At the middle of a sail frame's bottom bar, two 16 mm tubes have to be joined in line, and the joint also carries the drive that turns the sail's foot. Taking the joint's middle on the tubes' axis as datum, each tube ends 2 mm to its side. The drive's flat deck lies 12 mm above the axis and is held by two vertical M3 bolts at 27 mm to either side; they also pass through the tubes, and their nuts sit 10 mm under the axis. The sail pulls up with 14 N and sideways with 10 N, 91 mm above the axis, and the drive can twist the deck with 2 N·m. The bar spans 565 mm between its corners. The robot works in desert sun; four joints a year are needed.

One printed ASA piece serves as coupling and as seat. It is 70 mm long, 21 wide and 22 high, with a flat top 12 mm above the axis for the deck and a flat underside 10 mm below it for the nuts. The lower edges are rounded by 6 mm.

Bores of 16.3 mm enter 33 mm from each end. The ridge left between them stops both tubes, 4 mm apart, and keeps a 12.3 mm opening through the middle. The block is printed standing so that both bores stay round.

That puts bending across the layers. At midspan the upward and sideways pulls give 14 × 565/4 = 2.0 N·m and 10 × 565/4 = 1.4 N·m. Even at the bolt holes that makes only about 3 MPa together, where ASA holds some 15. The drive's 2 N·m over bolts 54 mm apart loads each with 37 N. Adhesive fills the bores' play, so the tubes don't rock on their bolts.

The model, in CadQuery:

```python
"""Bar block, drawn from the joint's middle: z runs along the tubes and x points down, so the deck's seat lies at x = -12."""

import cadquery as cq

SOCKET_BORE, SOCKET_D, SOCKET_FLATS = 16.3, 21, 20
TUBE_HOLE = 25  # from a tube's end to its cross bolt
LEAD_IN = 0.5
M3_HOLE = 3.4
BAR_SEAT = 2
BLOCK_L, BLOCK_TOP = 70, 12
BLOCK_BOLT = BAR_SEAT + TUBE_HOLE


def bore(d, length, seat):
    """A tool from z = 0 up to the length: a conical floor, then a bore with its lead-in."""
    r = d / 2
    return (
        cq.Workplane("XZ")
        .polyline([
            (0, 0),
            (r - seat, 0),
            (r, seat),
            (r, length - LEAD_IN),
            (r + LEAD_IN, length),
            (0, length),
        ])
        .close()
        .revolve(360, (0, 0), (0, 1))
    )


def bar_joiner(section, length, bolt):
    """Joins two half bars along z."""
    socket = bore(SOCKET_BORE, length / 2, BAR_SEAT)
    return (
        section.extrude(length / 2, both=True)
        .edges("|Z and >X")
        .fillet(6)
        .cut(socket)
        .cut(socket.mirror("XY"))
        .copyWorkplane(cq.Workplane("YZ", origin=(SOCKET_FLATS / 2, 0, 0)))
        .pushPoints([(0, bolt), (0, -bolt)])
        .hole(M3_HOLE)
    )


section = (
    cq.Workplane("XY")
    .center((SOCKET_FLATS / 2 - BLOCK_TOP) / 2, 0)
    .rect(SOCKET_FLATS / 2 + BLOCK_TOP, SOCKET_D)
)

result = bar_joiner(section, BLOCK_L, BLOCK_BOLT)
```
